This piece carries a drone's two-axis camera gimbal, 18 g in all, from four soft dampers.

All sizes count from the point where the roll and tilt axes cross: y aft along the roll axis, z up. The dampers stand at x ±12.3, y -0.7 and 20.8. Each has a neck 5 across that grips a plate 1.2 thick, with its upper face at z 22.5. The roll motor is 13 across and bolts on by its aft face, at y 17.5, with two M1.4 screws at x ±4.2, z 0, driven from behind. Its leads leave the middle of that face, on a six-way JST SH plug.

The camera's cradle rolls 40° each way round this piece. Its floor, at z -8.7, is slotted from x -15.5 to 15.5 and y 16.4 to 21.3. Other leads rise at y 22. Everything must pass up through an opening 35 x 35. The motor gives at most 0.003 N m. One per craft, 50,000 yearly.

With 18 g and a few thousandths of a newton metre, strength is no issue; low weight is. I mould it in ABS, in one piece.

A plate 33 x 30 mm and 1.2 mm thick takes the dampers in four 5 mm holes, and goes up through the opening. From it a stem, 14.6 mm wide and about 4 mm deep at its top, reaches down to z -7.5. It stays within the cradle's slot, so the cradle can roll round it.

The stem is a shallow box open at the back: a 1 mm front wall for the motor, with sides and a foot to stiffen it. The open back lets a screwdriver reach the two 1.6 mm screw holes. Between them an upright slot of 3.1 x 7.4 mm lets the motor's plug through, so its leads needn't be soldered in place. Behind the stem the plate is notched 14 mm wide for the leads on their way up, and there is a window ahead of it.

The model, in build123d:

```python
"""Gimbal hanger."""

import math
from build123d import *

WALL = 1.1
THIN = 1.0
DRAFT = 0.8
PIN_DRAFT = 0.75
CLEAR = 1.6
GIMBAL_Y, GIMBAL_Z = -63.3, 15
CRADLE_R = 8.7
CRADLE_FRONT = 9.8
SLOT_Y1 = 21.3
STEM_HALF = 7
PLUG_SLOT_W = 3.1
PLUG_SLOT_6 = 7.4
SERVO_H = 6.6
SERVO_BASE_R = 4.2
STEM_Y = CRADLE_FRONT + THIN + 0.12 + SERVO_H
HANGER_Z = 36.3
PLATE = 1.2
DAMPER_NECK = 5
DAMPERS = [(x, y) for x in (-12.3, 12.3) for y in (-64, -42.5)]


def tan(angle):
    return math.tan(math.radians(angle))


def rect(x0, x1, y0, y1, radius=0):
    return [(x0, y0, radius), (x1, y0, radius), (x1, y1, radius), (x0, y1, radius)]


def inset(corners, by):
    """Corners (x, y) or (x, y, radius) of the outline that lies so far inside the given one."""
    points = [Vector(c[0], c[1]) for c in corners]
    way = math.copysign(1, sum(a.cross(b).Z for a, b in zip(points, points[1:] + points[:1])))
    moved = []
    for k, corner in enumerate(corners):
        before, after = (points[k] - points[k - 1]).normalized(), (points[(k + 1) % len(points)] - points[k]).normalized()
        at = points[k] + Vector(0, 0, way).cross(before + after) * (by / (1 + before.dot(after)))
        radius = corner[2] if len(corner) > 2 else 0
        moved.append((at.X, at.Y, radius and max(radius - math.copysign(1, before.cross(after).Z * way) * by, 0.4)))
    return moved


def outline(corners):
    clockwise = sum(a[0] * b[1] - a[1] * b[0] for a, b in zip(corners, [*corners[1:], corners[0]])) < 0
    face = Face(Wire.make_polygon([c[:2] for c in corners[::-1 if clockwise else 1]]))
    for x, y, *radius in corners:
        if radius and radius[0]:
            face = face.fillet_2d(radius[0], [face.vertices().sort_by_distance((x, y, 0))[0]])
    return face


def laid(solid, start, end, along):
    """A solid that stands on z = 0, laid from start toward end along an axis. Across x it reads (y, z), across y (x, z)."""
    plane, way = {"x": (Plane.YZ, 1), "y": (Plane.XZ, -1), "z": (Plane.XY, 1)}[along]
    return (solid if (end - start) * way > 0 else solid.mirror(Plane.XY)).moved(Location(plane.offset(start * way)))


def prism(shape, start, end, draft=DRAFT, along="z"):
    """An outline drawn out from start, narrowing toward end."""
    face = shape if isinstance(shape, Face) else outline(shape)
    face, way = face if face.normal_at().Z > 0 else -face, Vector(0, 0, abs(end - start))
    return laid(Solid.extrude_taper(face, way, draft) if draft else Solid.extrude(face, way), start, end, along)


def rod(at, d, start, end, draft=0, along="z"):
    """A round of diameter d at start, narrowing toward end."""
    length = abs(end - start)
    solid = Solid.make_cone(d / 2, d / 2 - length * tan(draft), length) if draft else Solid.make_cylinder(d / 2, length)
    return laid(solid.moved(Pos(*at)), start, end, along)


def plug_slot(x, length):
    return rect(x - PLUG_SLOT_W / 2, x + PLUG_SLOT_W / 2, -length / 2, length / 2, 0.3)


def stem_hollow(reach=SLOT_Y1):
    """The stem's open back, its screw holes and the slot for the roll motor's plug."""
    back = prism(rect(-STEM_HALF + WALL, STEM_HALF - WALL, 1.2 - CRADLE_R + THIN, HANGER_Z - GIMBAL_Z - 1), STEM_Y + THIN, reach, 0, "y")
    return [back, *[rod((x, 0), CLEAR, STEM_Y - 1, STEM_Y + 2, 0, "y") for x in (-SERVO_BASE_R, SERVO_BASE_R)], prism(plug_slot(0, PLUG_SLOT_6), STEM_Y - 1, STEM_Y + 2, 0, "y")]


top, bottom = HANGER_Z - GIMBAL_Z, 1.2 - CRADLE_R
holes = [(x, y - GIMBAL_Y) for x, y in DAMPERS]
(x0, y0), (x1, y1) = holes[0], holes[-1]
lean = top * tan(PIN_DRAFT)
with BuildPart() as hanger:
    with BuildSketch(Plane.XY.offset(top)):  # plate
        add(outline(inset(rect(x0, x1, y0, y1, 0.1), -DAMPER_NECK / 2 - 1.7)))
        add([outline(rect(-STEM_HALF, STEM_HALF, *ends, 1.5)) for ends in ((0, STEM_Y - 2.2), (SLOT_Y1 - 0.1, SLOT_Y1 + 9))], mode=Mode.SUBTRACT)  # window, and the leads' way up
        with Locations(*holes):
            Circle(DAMPER_NECK / 2, mode=Mode.SUBTRACT)
    extrude(amount=PLATE)
    add(prism(rect(-STEM_HALF - 0.3, STEM_HALF + 0.3, STEM_Y - lean, SLOT_Y1 - 0.1), top, bottom, PIN_DRAFT))
    add(stem_hollow(), mode=Mode.SUBTRACT)

result = hanger.part
```
